On each side of an 800 mm rolling ball, the shell's 3 mm sheet lip (572 mm bore) lies on the flat rim of a cast side wall and has to be pressed down evenly on its sealant by eight M6 screws on a 590 mm circle, with 9.5 mm of thread in the rim. Taking the rim's face as zero and outward as plus, the rubber tread ends at 618 mm diameter and 3 mm, a 570 mm cup of the casting rises inside, and a cover that doesn't turn begins at 40 mm with 582 mm diameter; the part should fill the step between tread and cover so that grass and stones slide off. The ball's centre is at -251 mm, and the ground, 400 mm from it, must not be touched at 25 degrees of lean; mud, water and hands reach it, and 200 are needed a year.

A solid ring of this size would be heavy and far from the axle, so the section is a channel: a 5 mm foot that clamps, a 3 mm cone outside, and an open side toward the casting. Extruded 6063 gives that shape directly. It is rolled, welded and aged.

The cone runs from 630 mm at the rim to 582 mm at 38 mm, level with the cover and 2 mm short of it. At 25 degrees of lean the widest edge is still 8 mm off the ground. The bore is 574 mm, 2 mm clear of the cup all round.

The screws drop through 11 mm counterbores in the cone and bear on the foot, so tightening them can't crush the thin wall. M6 × 16 screws then keep 8 mm in the rim's thread. Exposed edges and the counterbores' mouths are broken 0.4 mm for hands, and the ring is painted. Each mouth also cuts 1.1 mm into the flat top, where a chamfer on the cone alone would leave about 7 mm of its edge sharp, so it is broken there too.

CAD program (CadQuery, mm):

```python
"""Clamp ring. z points outward from the ball's centre, so the rim's face, the brief's zero, is at z = 251."""

import math

import cadquery as cq

SPHERE_R = 400
LINER_T = 3
RING_Z, RING_TOP = 251, 289
RING_R, RING_TOP_R, RING_BORE_R, RING_LAND = 315, 291, 287, 1.5
RING_SCREWS, RING_SCREW_R, RING_SCREW_SEAT = 8, 295, 259
RING_WALL, RING_LIP, RING_LIP_Z, RING_ROOF = 3, 2, 275, 283  # it is a channel, open toward the casting, and its screws bear on its foot
EDGE_BREAK = 0.4  # on cut edges that a hand meets
CLEAR = {3: 3.4, 4: 4.5, 5: 5.5, 6: 6.6, 8: 9, 10: 11}  # ISO 273


def leg(hypotenuse, side):
    return math.sqrt(hypotenuse**2 - side**2)


def eased(*points):
    """A turned section through (r, z); a third number chamfers that corner."""
    corners = []
    for before, here, after in zip([points[-1], *points], points, [*points[1:], points[0]]):
        if len(here) == 2:
            corners.append(here)
            continue
        for other in (before, after):
            run = math.hypot(other[0] - here[0], other[1] - here[1])
            corners.append(tuple(here[i] + (other[i] - here[i]) * here[2] / run for i in (0, 1)))
    return corners


RING_SEAT = RING_Z + LINER_T
RING_RISE = (RING_TOP - RING_Z - RING_LAND) / (RING_R - RING_TOP_R)
RING_INSIDE = [(RING_TOP_R + (RING_TOP - z - RING_WALL * math.hypot(1, RING_RISE)) / RING_RISE, z, 0.8) for z in (RING_ROOF, RING_SCREW_SEAT)]
RING_HOLLOW = [
    (RING_BORE_R, RING_LIP_Z, EDGE_BREAK),
    (RING_BORE_R + RING_LIP, RING_LIP_Z, EDGE_BREAK),
    (RING_BORE_R + RING_LIP, RING_ROOF, EDGE_BREAK),
    *RING_INSIDE,
    (RING_BORE_R, RING_SCREW_SEAT, EDGE_BREAK),
]
RING_SECTION = eased(
    (RING_TOP_R, RING_TOP, EDGE_BREAK),
    (RING_BORE_R, RING_TOP, EDGE_BREAK),
    *RING_HOLLOW,
    (RING_BORE_R, RING_SEAT, EDGE_BREAK),
    (round(leg(SPHERE_R, RING_SEAT), 1) + 0.1, RING_SEAT),
    (round(leg(SPHERE_R, RING_Z), 1) + 0.1, RING_Z),
    (RING_R, RING_Z, EDGE_BREAK),
    (RING_R, RING_Z + RING_LAND),
)
RING_PEAK = RING_TOP + RING_RISE * (RING_TOP_R - RING_BORE_R)  # where the cone would meet the bore


def make_clamp_ring():
    crest, foot = RING_SECTION[:4], RING_SECTION[4:]
    ring = (
        cq.Workplane("XZ")
        .transformed(rotate=(0, 180 / RING_SCREWS, 0))
        .polyline([(RING_BORE_R, RING_PEAK), *foot])
        .close()
        .revolve()
    )

    screws = cq.Workplane(origin=(0, 0, RING_TOP)).polarArray(RING_SCREW_R, 0, 360, RING_SCREWS, rotate=False)
    hole_r, mouth_r = CLEAR[6] / 2, 11 / 2
    above, seat, depth = RING_PEAK - RING_TOP, RING_TOP - RING_SCREW_SEAT, RING_TOP - RING_SEAT
    hole = (
        cq.Workplane("XZ")
        .polyline([(0, above), (mouth_r, above), (mouth_r, -seat), (hole_r, -seat), (hole_r, -depth), (0, -depth)])
        .close()
        .revolve()
    )
    ring = ring.cut(screws.eachpoint(hole.val(), True))

    cone = ring.faces("%CONE").sort(lambda face: face.Area())[-1]
    ring = cone.edges("%BSPLINE").chamfer(EDGE_BREAK)

    top = (
        cq.Workplane("XZ")
        .polyline([*crest, (0, crest[-1][1]), (0, RING_PEAK), (RING_R, RING_PEAK), (RING_R, crest[0][1])])
        .close()
        .revolve()
    )
    ring = ring.cut(top)

    # breaks the mouths' edges in the flat top
    mouth = cq.Solid.makeCone(mouth_r - EDGE_BREAK, mouth_r + 3 * EDGE_BREAK, 4 * EDGE_BREAK, cq.Vector(0, 0, -2 * EDGE_BREAK))
    return ring.cut(screws.eachpoint(mouth, True))


result = make_clamp_ring()
```
